On one side of a plug-in transceiver, a second printed label is to carry the serial data. It sits on a thin steel jacket in a sunk panel 28.5 mm long, 5.35 mm high and 0.05 mm deep, with 0.4 mm corners and sloping edges. That side passes close to a metal cage wall whenever the module is swapped, at a case temperature of up to 70 °C. The yearly need is 500,000.

With a panel only 0.05 mm deep, the film and its adhesive together may be no more than that. Self-adhesive polyester at 0.05 mm fills the depth and stays flush, so the cage wall does not peel it.

The label is 27.8 x 4.6 mm. It keeps 0.3 to 0.4 mm from the panel's edges, so it lies wholly on the flat and tolerates a slightly crooked placing. The two upper corners are rounded, 3 mm at the front and 2 mm at the rear; the lower two are square. A steel-rule die cuts the outline from the roll.

The model, in CadQuery:

```python
"""Side label, drawn lying on its adhesive face, in mm.

X runs rearward from the module's face that stops on the cage, Y upward from 1.4 below the module's underside.
On this scale the panel's flat spans X 10.1 to 38.6 and Y 2.85 to 8.2.
"""

import cadquery as cq

LABEL_T = 0.05
TAG_X, TAG_Z, TAG_R = (10.5, 38.3), (3.2, 7.8), (3.0, 2.0)

front, rear = TAG_R

result = (
    cq.Workplane("XY")
    .moveTo(sum(TAG_X) / 2, sum(TAG_Z) / 2)
    .rect(TAG_X[1] - TAG_X[0], TAG_Z[1] - TAG_Z[0])
    .extrude(LABEL_T)
    .edges("|Z and >Y and <X")
    .fillet(front)
    .edges("|Z and >Y and >X")
    .fillet(rear)
)
```
